A greased stainless M5 x 0.8 screw in a prosthetic socket's drive moves this nut over 10.3 mm, and the nut swings two links, one on each side; 36 nuts are needed a year. The links are 2.5 mm thick with 3.55 mm eyes, their inner faces 7.1 mm either side of the screw's axis, and other links pass at 9.7 mm. To stop it turning and to take side load there are two anodised ways, 7 mm apart, their faces 3 and 4.8 mm from the axis on the outward side, and below them an opening 6 mm high and 19.6 mm wide for fitting; the nut carries up to 813 N along the screw and 243 N outward onto the ways.

The nut slides on steel and on anodised aluminium, so phosphor bronze suits all its faces. It is one piece: trunnions turned, grooves milled, thread tapped.

The trunnions are 3.5 mm in diameter and end 9.5 mm from the axis, 0.2 short of the outer links. Each takes 407 N at 1.35 mm from the body, which is 407 x 1.35 / 4.2 = 130 MPa.

The body is 14 mm wide and 6 high, which gives 7.5 turns of thread. Its front lies behind the ways, a neck of 4.8 mm passes between them, and a key 12 mm wide hooks over the outside. The grooves leave 0.05 mm of play behind the ways and 0.1 in front. The outward load lands on two faces of 3.5 x 6 mm: 243 / 42 = 5.8 MPa. The key only holds the nut the other way and helps to keep it from turning, so 1.3 mm of thickness is enough, and at 4 mm high it passes the 6 mm opening.

The part in CadQuery (millimetres):

```python
"""Travel nut."""

import cadquery as cq

LINK_T = 2.5
LINK_PLAY = 0.1
LINK_PIN = 3.5
NUT_W, NUT_H, NUT_BACK = 14, 6, -4.5
WAY_X = (3, 4.8)
WAY_PLAY = (0.05, 0.1)
NECK_W, KEY_W, KEY_H, KEY_T = 4.8, 12, 4, 1.3
GROOVE_X = (WAY_X[0] - WAY_PLAY[0], WAY_X[1] + WAY_PLAY[1])
NUT_FRONT = GROOVE_X[1] + KEY_T
LONG_Y = NUT_W / 2 + LINK_PLAY
TRUNNION_Y = LONG_Y + LINK_T - LINK_PLAY
SCREW_D = 5
LEAD_IN = 0.3

nut = (
    cq.Workplane("YZ", origin=(NUT_BACK, 0, 0))
    .rect(NUT_W, NUT_H)
    .extrude(GROOVE_X[0] - NUT_BACK)
    .faces(">X")
    .workplane(origin=(0, 0, 0))
    .rect(NECK_W, NUT_H)
    .extrude(GROOVE_X[1] - GROOVE_X[0])
    .faces(">X")
    .workplane(origin=(0, 0, 0))
    .rect(KEY_W, KEY_H)
    .extrude(NUT_FRONT - GROOVE_X[1])
)

trunnions = (
    cq.Workplane("XZ")
    .circle(LINK_PIN / 2)
    .extrude(TRUNNION_Y, both=True)
    .faces("<Y or >Y")
    .edges()
    .chamfer(LEAD_IN)
)

result = (
    nut.union(trunnions)
    .faces(">Z")
    .workplane(origin=(0, 0, 0))
    .hole(SCREW_D)
)
```
